Two streams leave a still at well over 100 °C, at 2 and 1 ml/min, and must cool before they reach acrylic fittings. Each passes through 1 m of plastic line, 1.6 mm outside, wound on this piece, which gives the heat to an aluminium base plate; it stands there on a flat round land 36 mm across with a 4.5 mm hole in its middle, and a heater's insulation leaves a radius of 27 mm free about that hole. Spilt reagent may stand around the land, and 150 are needed a year.

Cooling 3 ml/min of liquid by 100 K takes about 21 W. Down a solid aluminium core 30 mm thick and 63 mm high that costs 21 × 0.063 / (167 × 0.00071) = 11 K at most, so the metal stays close to the base's temperature. Steam that condenses here adds to this. How much it adds, and how well the plastic line gives up its heat, has to be tested.

The core is turned from bar to the land's 36 mm, for full contact. Two waists, 30 mm across and 24 mm long, keep the streams apart. One turn takes 100 mm of line, so a metre needs ten, and these fit side by side with room to spare. Rims 5 mm thick and 3 mm high hold the windings in.

One M4 thread, 12 mm deep in the foot, draws the core down onto the plate. The foot is faced after parting off, since the heat passes through it.

The part in CadQuery (millimetres):

```python
"""Condenser core. Both streams from the still are wound on it, and give their heat to the base plate before they meet acrylic."""

import cadquery as cq

CONDENSER_D = 36
CONDENSER_WAIST = 30
CONDENSER_RIM = 5
CONDENSER_COIL = 24
COARSE = {2.5: 0.45, 3: 0.5, 4: 0.7, 5: 0.8, 6: 1}


def bored(*steps):
    """The room of a hole that goes down from z = 0, from its (diameter, depth) corners."""
    points = [(0, 0)] + [(d / 2, -depth) for d, depth in steps]
    return cq.Workplane("XZ").polyline(points).close().revolve(360, (0, 0), (0, 1))


def tapped(d, depth):
    core, run_out = d - COARSE[d], depth + 2.5 * COARSE[d]
    return bored((d, 0), (d, depth), (core, depth), (core, run_out), (0, run_out + 0.3 * core))


CONDENSER_H = 3 * CONDENSER_RIM + 2 * CONDENSER_COIL
CONDENSER_WAISTS = [(z, z + CONDENSER_COIL) for z in (CONDENSER_RIM, 2 * CONDENSER_RIM + CONDENSER_COIL)]

core = cq.Workplane("XY").circle(CONDENSER_D / 2).extrude(CONDENSER_H).faces("<Z or >Z").edges().chamfer(0.5)
for low, high in CONDENSER_WAISTS:
    core = core.cut(
        cq.Workplane("XY", origin=(0, 0, low)).circle(CONDENSER_D).circle(CONDENSER_WAIST / 2).extrude(high - low)
    )
core = core.cut(tapped(4, 12).rotate((0, 0, 0), (1, 0, 0), 180))

result = core
```
